Two jobs fall to this piece: shedding part of a pole's 16 W, and locking the pole's copper bar into a plastic housing. The bar's outer face is x 0 (outward positive), the housing's ear front y 0, mid-height z 0.

- Bar 29 high, running back to y 59.
- Air at 1.5 m/s along y; most of the heat leaves through the bar's ends.
- Four M4 cap screws at y 29 and 43, z ±6.25, pull 3.1 kN each. Heads 7 in diameter and 4 high, on 8 mm washers, 1.7 of washers in all; nothing may stand out past the sink.
- The housing wall covers the bar up to y 36, with its outer seat at x 2.29. Its window runs from y 18.5 to 32.5, 21 high, corners 4.
- Hold 150 N along the bar, or at 45 degrees.
- 100,000 a year.

Long straight fins along the air stream suit an extrusion, so this is aluminium 6063-T6, sawn to 34 mm and anodised black. Twelve fins, 8 mm high at 2.5 mm pitch on a 3 mm base, give about 0.006 m². At 30 W/m²K and 25 K that sheds 4.5 W, only part of the loss.

Counterbores of 8.5 mm go down to the base. Screw heads and washers take 5.7 mm of the 8 mm depth and stay below the fin tips.

The underside is cut back 2.25 mm where the wall lies. This leaves a boss, 13.45 x 20.9 mm, that passes through the window with 0.05 mm behind it and bears on the bar. Its 4 mm corners match the window's. The wall's seat stands 0.04 mm higher than the cut, so tightening the screws draws the bar outward and takes up its play. The cut leaves only 0.75 mm of base there, stiffened by the fins.

The model, in FreeCAD:

```python
"""Heat sink. Here y 0 is the sink's middle, 36 mm behind the housing's ear front; x 0 is the bar's outer face and z 0 mid-height."""

import FreeCAD as App
import Part
from FreeCAD import Vector

BODY_END = 36
WINDOW_END, WINDOW_H = 32.5, 21  # the side wall's window for the sink's boss
SINK_START, SINK_L, SINK_BASE, SINK_DEPTH = 19, 34, 3, 11
FINS, FIN_T, FIN_PITCH, FIN_R, FIN_TIP_R = 12, 1.1, 2.5, 0.5, 0.4
BOSS_H, BOSS_R, BOSS_PLAY = 2.25, 4, 0.05  # the base is cut back round a boss, which bears on the bar; its window has the same corners
SCREW_PITCH, JOINT_HOLE, COUNTERBORE = (14, 5 * FIN_PITCH), 4.5, 8.5
SINK_H, JOINT_Y = (FINS - 1) * FIN_PITCH + FIN_T, SINK_START + SINK_L / 2
BOSS_END, BOSS_Z, RELIEF_END = WINDOW_END - BOSS_PLAY, WINDOW_H / 2 - BOSS_PLAY, BODY_END + 2 * BOSS_PLAY


def long_edges(shape, x):
    return [
        e for e in shape.Edges
        if e.BoundBox.YLength > SINK_L - 0.01 and abs(e.CenterOfMass.x - x) < 0.001
    ]


def make_finned_block():
    block = Part.makeBox(SINK_DEPTH, SINK_L, SINK_H, Vector(0, -SINK_L / 2, -SINK_H / 2))
    gaps = [
        Part.makeBox(
            SINK_DEPTH, 2 * SINK_L, FIN_PITCH - FIN_T,
            Vector(SINK_BASE, -SINK_L, -SINK_H / 2 + FIN_T + i * FIN_PITCH),
        )
        for i in range(FINS - 1)
    ]
    block = block.cut(gaps)
    block = block.makeFillet(FIN_R, long_edges(block, SINK_BASE))
    return block.makeFillet(FIN_TIP_R, long_edges(block, SINK_DEPTH))


def make_heat_sink():
    # It lies on the bar on a film of grease, and is live through its screws
    sink = make_finned_block()
    along_x = Vector(1, 0, 0)
    for y in (-SCREW_PITCH[0] / 2, SCREW_PITCH[0] / 2):
        for z in (-SCREW_PITCH[1] / 2, SCREW_PITCH[1] / 2):
            hole = Part.makeCylinder(JOINT_HOLE / 2, SINK_DEPTH, Vector(0, y, z), along_x)
            counterbore = Part.makeCylinder(COUNTERBORE / 2, SINK_DEPTH, Vector(SINK_BASE, y, z), along_x)
            sink = sink.cut(hole.fuse(counterbore))

    # relief for the side wall, whose window locks the boss
    boss = Part.makeBox(BOSS_H, BOSS_END - SINK_START, 2 * BOSS_Z, Vector(0, SINK_START - JOINT_Y, -BOSS_Z))
    boss = boss.makeFillet(BOSS_R, [e for e in boss.Edges if e.BoundBox.XLength > BOSS_H / 2])
    relief = Part.makeBox(BOSS_H, RELIEF_END, 2 * SINK_H, Vector(0, -JOINT_Y, -SINK_H)).cut(boss)
    return sink.cut(relief).removeSplitter()


result = make_heat_sink()
Part.show(result)
```
